This ring joins the nose of an electric nutrunner to its motor case, round the gearbox. Heights count from the top of the nose's spigot, upward.

- Nose: 48 mm spigot below 0, with three conical dimples at −6.1.
- Motor case: 48 mm spigot from +6 up to a shoulder at +19, with three dimples at +13.1.
- All dimples are 3.8 mm wide at the mouth and lie at 75, 165 and 315°.
- The ring gear, 42 mm outside, stands in the middle from −26 to +9 and must not be touched.
- The joint must clock both neighbours, draw them up without play and come apart for repair.
- It carries the motor's reaction, 3.2 N m at most, and knocks in use. Tightening torque takes another path.
- Nothing may stand out that could catch a sleeve or cable.
- 2,000 a year.

The dimples call for cone-point screws, so this part is a threaded sleeve over both spigots. Its six M4 holes lie at −6 and +13, each 0.1 mm off its dimple. As the points go in, they pull the nose up against an inner rib and the motor case down onto the top face. The uneven angles allow one position only.

The rib is 44 mm inside, 1 mm clear of the ring gear. It ends at +5.5, half a millimetre below the motor case, which therefore seats in one place only. Both bores are 48.03 mm.

An outside diameter of 57 mm leaves a 4.5 mm wall: six turns of thread, and a 5 mm screw ends 0.6 mm below the surface. The lower edge is tapered and rounded.

The motor's reaction puts 3.2 / (3 × 0.024) = 44 N on each screw, which is little. C45 is chosen because its short threads outlast repeated opening. The ring is turned from tube, and a jig places the threads.

The part in CadQuery (millimetres):

```python
"""Gear case. The top of the nose's spigot, from which the brief counts heights, is at z = 86 here."""

import math
import cadquery as cq

SLIP = 0.015
LEAD_IN = 0.4


def polar(r, angle):
    return r * math.cos(math.radians(angle)), r * math.sin(math.radians(angle))


NOSE_R = 24
NOSE_BORE = 21.5
NOSE_TOP = 86
GEAR_CASE_R, GEAR_CASE = 28.5, (68, 105)
CASE_BORE = 21
CASE_Z = (92, 237)
TOP_BORE = 17
SET_SCREWS = {"nose": (80, NOSE_R, -0.1), "case": (99, NOSE_R, 0.1), "top": (232, CASE_BORE, 0.1), "neck": (268, TOP_BORE, 0.1)}  # height, radius of the spigot, offset of the dimples
SET_SIZE = 4
SET_ANGLES = (75, 165, 315)


def radial(r, angle, z):
    """The plane that touches a cylinder about Z; its y runs along Z."""
    return cq.Plane((*polar(r, angle), z), (*polar(1, angle + 90), 0), (*polar(1, angle), 0))


def set_screw_holes(body, which, r):
    z, spigot, _ = SET_SCREWS[which]
    for angle in SET_ANGLES:
        hole = cq.Workplane(radial(r, angle, z)).circle(SET_SIZE / 2).extrude(-(r - spigot + 0.5))
        body = body.cut(hole)
    return body


def gear_case_body():
    (low, high), bore = GEAR_CASE, NOSE_R + SLIP
    return (
        cq.Workplane("XZ")
        .polyline([
            (bore + LEAD_IN, low),
            (NOSE_R + 1.5, low),
            (GEAR_CASE_R, low + 6),
            (GEAR_CASE_R, high - 0.8),
            (GEAR_CASE_R - 0.8, high),
            (bore + 0.5, high),
            (bore, high - 0.5),
            (bore, CASE_Z[0] - 0.5),
            (NOSE_BORE + 0.5, CASE_Z[0] - 0.5),
            (NOSE_BORE + 0.5, NOSE_TOP),
            (bore, NOSE_TOP),
            (bore, low + LEAD_IN),
        ])
        .close()
        .revolve(360, (0, 0, 0), (0, 1, 0))
        .edges("%CIRCLE")
        .filter(lambda e: abs(e.Center().z - (low + 6)) < 0.01)
        .fillet(6)
    )


case = gear_case_body()
case = set_screw_holes(case, "nose", GEAR_CASE_R)
case = set_screw_holes(case, "case", GEAR_CASE_R)

result = case
```
